The finger block of a prosthetic hand swings through 38° on two steel journals, and each has to be carried in an aluminium wall. The wall is 2.5 mm thick with a 9 mm reamed hole; the journal is 6.97 mm in diameter and turns with two clamped faces that stand 1.2 mm off the wall on one side and 0.5 mm on the other. Those faces must not bind. A firm grip puts about 550 N on the bearing, a fall on the thumb up to 1,200 N. Motion is slow, with grease at assembly and a yearly service, inside a glove. Two per hand make 1,200 a year.

Slow swinging under a high load suits greased bronze, and there is no room for a ball bearing. I turn the bush from phosphor bronze bar.

The wall alone gives only 2.5 mm of bearing length, so the bush uses the gaps too. A 1 mm flange fills most of the wider one, and the body runs 0.4 mm past the wall into the other. That makes 3.9 mm overall and leaves 0.2 and 0.1 mm to the turning faces. Less the chamfer, the bore carries on about 7 × 3.6 = 25 mm²: 22 MPa in a firm grip and 48 MPa in a fall.

The body is 9.03 mm for a press in the 9 mm hole. The bore starts at 7.03 mm, because pressing closes it slightly, and still leaves about 0.05 mm of play. The 11 mm flange stops the bush at the right depth and takes side thrust one way; the press resists it the other way.

The model, in CadQuery:

```python
"""Knuckle bush."""

import cadquery as cq

LEAD = 0.3  # lead-in chamfer of bores and shaft ends
PRESS = 0.03  # interference of a bush or ring
END_PLAY = 0.1  # at a face that locates
EAR_Y = (4.5, 7)
MIDDLE_Y = 10
FINGER_ROOT = 5  # thickness of the milled roots; the foundry treats the castings to T6
KNUCKLE_SLEEVE_D = 11
JOURNAL_D = 7
KNUCKLE_BUSH_D = 9
BUSH_FLANGE = 1


def span(middle, thickness):
    return middle - thickness / 2, middle + thickness / 2


MIDDLE_ROOT = span(MIDDLE_Y, FINGER_ROOT)
KNUCKLE_BUSH_L = MIDDLE_ROOT[0] - END_PLAY - EAR_Y[0]

result = (
    cq.Workplane("XY")
    .circle(KNUCKLE_SLEEVE_D / 2)
    .extrude(BUSH_FLANGE)
    .faces(">Z")
    .workplane()
    .circle((KNUCKLE_BUSH_D + PRESS) / 2)
    .extrude(KNUCKLE_BUSH_L)
    .faces(">Z")
    .workplane()
    .hole(JOURNAL_D + PRESS)  # a pressed one closes by 0.01
    .faces(">Z")
    .edges()
    .chamfer(LEAD)
)
```
